M10 tie rods run through two earthed steel plates, close past live metal between them. If a rod ever touches that metal, it must not pass the voltage on, so every rod needs insulating from both plates. That makes 1,120 places a year.

Each plate is 10 mm thick with laser-cut holes of 14 mm, 37.5 mm apart at the closest. On the outside, a steel washer, 30 mm across with a 10.5 mm hole, brings the rod's load onto your part: 2.1 kN as set and 2.97 kN at worst, for years. On the inside, nothing may reach further than 3 mm past the plate. One of the plates slides along the rods by up to 1 mm whenever the stack warms up.

The voltage is 110 V DC. Expect up to 60 °C and drips of potassium hydroxide.

Both the hole's wall and the washer's face need insulating, which asks for a flanged sleeve. Acetal insulates, carries steady load and slides on steel. It is a simple round shape, turned from rod in one size for both plates. The stock must be acetal copolymer (POM-C), which withstands potassium hydroxide; the homopolymer (POM-H) is attacked by it.

The flange is 30 mm across, as wide as the washer, and 3.5 mm thick. On the plate it bears over 553 mm², allowing for the 14 mm hole: 2,970 / 553 = 5.4 MPa at worst, low enough for acetal under lasting load. Neighbouring flanges stay 7.5 mm apart.

The barrel is 13.5 mm, because a laser-cut hole strays and tapers, and the bore is 10.2 mm, so the rod slides. That leaves a wall of 1.65 mm.

The barrel is 12 mm long and stands 2 mm out of the plate's inner face. A film of lye must therefore cross the barrel's end and then those 2 mm to get from rod to plate, over 3 mm in all. A 0.5 mm chamfer leads the barrel into its hole.

CAD program (CadQuery, mm):

```python
"""Bush. Insulates a tie rod from an end plate."""

import cadquery as cq

LEAD_IN = 0.5  # on ends that enter a hole
CUT_HOLE_PLAY = 0.5  # of a turned piece in a laser-cut hole, which strays and tapers
ROD_HOLE = 14
BUSH_BORE, BUSH_D, BUSH_L, BUSH_FLANGE_D, BUSH_FLANGE_T = 10.2, ROD_HOLE - CUT_HOLE_PLAY, 12, 30, 3.5
barrel_d = BUSH_D
barrel_l = BUSH_L

hat = (
    cq.Workplane("XY")
    .circle(BUSH_FLANGE_D / 2)
    .extrude(BUSH_FLANGE_T)
    .faces("<Z")
    .workplane()
    .circle(barrel_d / 2)
    .extrude(barrel_l)
    .faces("<Z")
    .edges()
    .chamfer(LEAD_IN)
    .faces("<Z")
    .workplane()
    .hole(BUSH_BORE)
)

result = hat
```
